- Holds two plates of a small quadcopter's body 20 mm apart, face to face.
- Lower plate 2.5 mm thick, upper plate 2 mm thick; both have a 3.2 mm hole on the post's axis.
- One M3 x 8 button-head screw enters from outside each plate.
- The plates' edges are 3.5 mm from the axis; the post should not overhang them.
- Load: a share of the battery's 38 N at full thrust, spread over eight posts, plus screw tension and crash knocks.
- Outdoors, on damp grass; visible from the side, so colour matters.
- 20,000 a year.

Thrust gives each post only about 38 / 8 = 5 N, so the screws decide its size. Aluminium 6061-T6 holds an M3 thread, weighs little and can be anodised for both damp and colour. At this number it is turned from 5 mm bar, which keeps its outside as drawn and stays 1 mm inside the plates' edges.

Five millimetres leaves a 1 mm wall outside the thread. An 8 mm screw enters 5.5 mm through the lower plate and 6 mm through the upper one. Each end is threaded 7.5 mm deep, so neither screw bottoms before its head clamps.

The core is drilled 11 mm from each end. In a 20 mm post the two bores meet, so chips and anodising liquid can drain. Outer rims and thread mouths have 0.2 mm chamfers, which remove burrs and leave a flat ring to bear on the plate.

The part in CadQuery (millimetres):

```python
"""Rear standoff."""

import cadquery as cq

M3 = 3
M3_PITCH = 0.5
STANDOFF_D = 5
REAR_STANDOFF_L = 20
STANDOFF_THREAD_L = 7.5
STANDOFF_CORE_D = M3 - M3_PITCH
STANDOFF_DRILL_L = 11  # from each end
STANDOFF_CHAMFER = 0.2
length = REAR_STANDOFF_L

post = (
    cq.Workplane("XY")
    .circle(STANDOFF_D / 2)
    .extrude(length)
    .faces("<Z or >Z")
    .edges()
    .chamfer(STANDOFF_CHAMFER)
)
for end in (">Z", "<Z"):
    post = (
        post.faces(end)
        .workplane()
        .cskHole(M3, M3 + 2 * STANDOFF_CHAMFER, 90, depth=STANDOFF_THREAD_L)
        .faces(end)
        .workplane()
        .hole(STANDOFF_CORE_D, STANDOFF_DRILL_L)
    )

result = post
```
